Every clamp handle needs a knob on each end, so 2,000 a year.

The bar is 4 mm thick and ends in a square shoulder. From the shoulder an M3 stud stands out 4.8 mm, with the first 1.3 mm relieved. The bar slides through a 4.2 mm hole in the clamp's screw, and the knobs must stop it from slipping out. Students push on a knob with up to 50 N with bare fingers, so it has to be smooth and must sit tight on the shoulder. Take the shoulder as your datum. Fingers and the clamp's jaw leave room for a knob of up to 15 mm.

A ball has no edge to hurt a finger whichever way the bar is turned. At 10 mm it is more than twice the width of the 4.2 mm hole, so it can't follow the bar through.

It is cut off flat 4.5 mm from its centre. That leaves a seat 4.4 mm across, just covering the bar's 4 mm shoulder, with no step to catch on.

The M3 thread is 5.8 mm deep for a 4.8 mm stud, so the seat closes before the stud bottoms. The drilling goes to 7 mm and leaves nearly 2 mm of metal under the crown.

Free-cutting steel suits a small drilled, tapped and turned part. The ball is turned past its equator on the bar, then held in soft jaws for the crown, and nickel plated.

The part in build123d (millimetres):

```python
"""Handle ball. z = 0 is the flat that seats on the bar's shoulder."""

from math import radians, tan
from build123d import *

M3 = 3
M3_PITCH = 0.5
BALL_D = 10
BALL_SEAT = 4.5
BALL_THREAD_L, BALL_DRILL_L = 5.8, 7  # M3


def section(points):
    """A half section (radius, z) to revolve about z."""
    with BuildSketch(Plane.XZ) as half:
        Polygon(*points, align=None)
    return half.sketch


core = (M3 - M3_PITCH) / 2
with BuildPart() as ball:
    with Locations((0, 0, BALL_SEAT)):
        Sphere(BALL_D / 2)
    split(bisect_by=Plane.XY)
    revolve(section([(0, 0), (M3 / 2, 0), (M3 / 2, BALL_THREAD_L), (core, BALL_THREAD_L), (core, BALL_DRILL_L), (0, BALL_DRILL_L + core / tan(radians(59)))]), mode=Mode.SUBTRACT)

result = ball.part
```
